A rover's wheel turns on two ball bearings, 15 mm bore, whose fixed inner rings sit on this part between the legs of a fork. The legs' inner faces are 169 mm apart, each with an 8.2 mm hole on the wheel's axis. From the middle between them, the bearings are centred 25.5 mm to one side and 48.5 mm to the other; loose spacers fill the rest of the width, and the whole row has to be clamped tight between the legs. A kerb puts 600 N on the wheel at the middle. At right angles to that, the rover's weight puts 417 N there, and the drive chain can pull 760 N the same way, 48 mm out on the side of the farther bearing. It runs through wet grass. Yearly need: three.

Since the inner rings stand still, the axle needs no shoulders. It is a plain 15 mm bar, 168.6 mm long, with an M8 thread 16 mm deep in each end. That is 0.4 mm shorter than the space between the legs, so the end screws pull the legs onto the spacers and rings, and not onto the axle.

The worst bending is at the farther bearing, 36 mm from the leg. The kerb gives 11 N m there, and chain and weight give 29 N m at right angles, together 31 N m. Over a section modulus of 331 mm³ that is 94 MPa, which 303 stainless carries easily, and it doesn't rust in wet grass.

I face and tap 5/8 inch bar, then have it ground centreless to 15 mm for the bearings. The 0.8 mm chamfers lead them on.

The model, in CadQuery:

```python
"""Axle. A little shorter than the fork is wide, so that its screws clamp the spacers and inner rings"""

import cadquery as cq

PITCH = {2.5: 0.45, 3: 0.5, 4: 0.7, 5: 0.8, 6: 1, 8: 1.25}  # coarse threads
THREAD_DEPTH = {3: 8, 4: 9, 5: 12, 8: 16}  # blind tapped holes
SHEET = 3
AXLE_D = 15
FORK_W = 175
FORK_IN = FORK_W / 2 - SHEET


def tap(body, d, face):
    """Blind tapped hole, drilled three pitches past the thread."""
    depth = THREAD_DEPTH[d]
    return body.faces(face).workplane().cboreHole(d - PITCH[d], d, depth, depth + 3 * PITCH[d])


half = FORK_IN - 0.2
axle = cq.Workplane("XY").circle(AXLE_D / 2).extrude(half, both=True).edges("%CIRCLE").chamfer(0.8)
for face in (">Z", "<Z"):
    axle = tap(axle, 8, face)

result = axle
```
